- Job: a plug-on terminal, soldered to a regulator's circuit board, for an IEC 61210 receptacle of 6.3 x 0.8 mm.
- Board: 1.6 mm thick, with two 1.35 mm plated holes 5 mm apart. Datum is its top, midway between the holes.
- An insulating floor lies 4.7 to 6.1 mm above the board, with a 7.0 x 1.5 mm slot for the blade. It is fitted from above after the terminal.
- Resin fills to 5.5 mm.
- Up to 80 N along the blade when a plug is pushed on, and up to 4 A.
- The terminal must stand by itself before soldering.
- Damp air, 60 °C.
- The press dies can cut and bend but not coin.
- Eight per unit, 160,000 a year.

A flat blank does everything here, so I stamp it from 0.8 mm brass and tin it. No bends are needed.

The blade is 6.3 mm wide and ends 14.5 mm above the board, which leaves 8.4 mm above the insulating floor. The 1.7 mm detent hole is 4.5 mm below the tip. At that hole the push gives 80 / (4.6 x 0.8) = 22 MPa.

Below 4 mm the blank widens to 8 mm. The middle of this foot stands on the board and takes the push. It is also wider than the slot above it and lies under the resin, so unplugging can't draw the tab out.

Two legs, 1.2 x 0.8 mm, measure 1.44 mm over their corners and bite into the 1.35 mm holes, which holds the tab for soldering. They reach 1.6 mm below the board.

The drawing rounds every corner to 0.4 mm, also where the legs meet the foot. The holes leave only 0.075 mm beside a leg, so under a straight foot these radii would land on the rims, hold the foot at least 0.17 mm off the board and wedge into the plating under the push. I therefore cut the foot's underside 1 mm higher for 0.9 mm on both sides of each leg, and the radii end 0.6 mm above the board. The middle stands on the board with a flat of 1.2 mm between its rounded corners, at 80 / (1.2 x 0.8) = 83 MPa, which a glass-epoxy board bears.

The standard's bevel, 1 mm long at 10 degrees, is on the drawing, but the dies can't coin it. Tumbling only breaks the edge, and the receptacle's mouth must do the rest.

CAD program (FreeCAD, mm):

```python
"""Terminal tab."""

import FreeCAD as App
import Part
from FreeCAD import Vector
from math import radians, tan

LEAD_L = 3.2
TAB_W = 6.3
TAB_T = 0.8
TAB_H = 14.5
TAB_CHAMFER = 1
DETENT_D, DETENT_DOWN, BEVEL_L, BEVEL_ANGLE = 1.7, 4.5, 1, 10
TAB_FOOT_W = 8
TAB_FOOT_H = 4
TAB_LEG_W = 1.2
TAB_LEG_PITCH = 5
TAB_RELIEF_W = 0.9  # the foot is cut away beside the legs, so that their rounded roots clear the holes' rims
TAB_RELIEF_H = 1


def make_tab():
    leg_inner = (TAB_LEG_PITCH - TAB_LEG_W) / 2
    leg_outer = (TAB_LEG_PITCH + TAB_LEG_W) / 2
    half = [
        (leg_inner - TAB_RELIEF_W, 0),
        (leg_inner - TAB_RELIEF_W, TAB_RELIEF_H),
        (leg_inner, TAB_RELIEF_H),
        (leg_inner, -LEAD_L),
        (leg_outer, -LEAD_L),
        (leg_outer, TAB_RELIEF_H),
        (TAB_FOOT_W / 2, TAB_RELIEF_H),
        (TAB_FOOT_W / 2, TAB_FOOT_H),
        (TAB_W / 2, TAB_FOOT_H),
        (TAB_W / 2, TAB_H - TAB_CHAMFER),
        (TAB_W / 2 - TAB_CHAMFER, TAB_H),
    ]
    outline = half + [(-y, z) for y, z in reversed(half)]
    points = [Vector(-TAB_T / 2, y, z) for y, z in outline]
    blank = Part.Face(Part.makePolygon(points + points[:1]))
    tab = blank.extrude(Vector(TAB_T, 0, 0))

    # Round every corner of the outline: the edges that run through the thickness
    corners = [e for e in tab.Edges if e.BoundBox.XLength > TAB_T / 2]
    tab = tab.makeFillet(TAB_T / 2, corners)

    detent = Part.makeCylinder(
        DETENT_D / 2, 2 * TAB_T, Vector(-TAB_T, 0, TAB_H - DETENT_DOWN), Vector(1, 0, 0)
    )
    tab = tab.cut(detent)

    # The standard's lead-in bevel on both faces; the die has no punch to coin it, and tumbling breaks the edge
    for side in (1, -1):
        corner = Vector(side * TAB_T / 2, -TAB_W / 2, TAB_H)
        inner = corner - Vector(side * BEVEL_L * tan(radians(BEVEL_ANGLE)), 0, 0)
        lower = corner - Vector(0, 0, BEVEL_L)
        bevel = Part.Face(Part.makePolygon([corner, inner, lower, corner]))
        tab = tab.cut(bevel.extrude(Vector(0, TAB_W, 0)))
    return tab


result = make_tab()
Part.show(result)
```
